This ring sets the distance between two stator rows in a turbomolecular pump and lines up its neighbours. Heights are from its seat on the lower stator rim.

- Lower stator rim: 109 mm outside, 0.5 mm thick, lying on the ring below. That ring has a register 110.8 mm in diameter, from −1.8 to −0.1 mm.
- Upper stator: two loose halves with the same rim. Their underside must lie at 7.0 mm, within 0.02 mm, and they must stay in place while the next ring is lowered.
- Ring above: a skirt of 111 mm bore and 112.9 mm outside reaches down to 6.0 mm.
- Housing: 113 mm bore.
- Rotor blades: 104 mm across the tips, 327 m/s. Keep about 1 mm.

The whole stack is clamped with 1.3 kN through the rims. High vacuum, 90 °C at most, 1,500 pieces a year.

Only the height is critical, so every other contact is kept out of the clamping path. The ring bears on the rims between 106 and 109 mm, where 1,300 N / 506 mm² gives 2.6 MPa.

A skirt of 111 mm bore reaches 1.5 mm down over the register below, with 0.1 mm per side. It stops 0.3 mm above that ring's step, so it centres but carries nothing. The top has the matching register, 110.8 mm, with its step at 5.7 mm.

The loose stator halves lie in a nest 109.4 mm wide and 0.4 mm deep. Their 0.5 mm rims stand 0.1 mm proud, so the next ring presses on them and not on the nest's edge.

The bore of 106 mm leaves 1 mm round the blade tips, and the outside of 112.9 mm slides into the housing.

I turn it from 6061 tube, bare, which suits high vacuum.

The model, in OpenSCAD:

```openscad
// Lower spacer.

$fn = 360;

FINE_EDGE = 0.3;
PITCH = 7.5;
STATOR_T = 0.5;
SPACER_D = 112.9;
SPACER_BORE = 106;
SKIRT_BORE = 111;
SKIRT_H = 1.5;
REBATE_D = 110.8;
REBATE_H = 1.3;
NEST_D = 109.4;  // locates the stator halves as they are laid
NEST_H = 0.4;

function point(c) = [c[0] / 2, c[1]];
function toward(a, b, size) = a + size * (b - a) / norm(b - a);

// Half section of a turned piece. A corner is [diameter, z] or [diameter, z, chamfer].
module section(corners) {
    n = len(corners);
    polygon([
        for (i = [0 : n - 1])
            let (c = corners[i],
                 before = point(corners[(i + n - 1) % n]),
                 after = point(corners[(i + 1) % n]))
            each len(c) == 3
                ? [toward(point(c), before, c[2]), toward(point(c), after, c[2])]
                : [point(c)]
    ]);
}

SKIRT = [
    [SPACER_BORE, 0],
    [SKIRT_BORE, 0],
    [SKIRT_BORE, -SKIRT_H, FINE_EDGE],
    [SPACER_D, -SKIRT_H, FINE_EDGE]
];

// The top of a ring that carries a stator and takes the next ring's skirt.
function rebate(top) = [
    [SPACER_D, top - REBATE_H, FINE_EDGE],
    [REBATE_D, top - REBATE_H],
    [REBATE_D, top + NEST_H],
    [NEST_D, top + NEST_H],
    [NEST_D, top],
    [SPACER_BORE, top]
];

rotate_extrude()
    section(concat(SKIRT, rebate(PITCH - STATOR_T)));
```
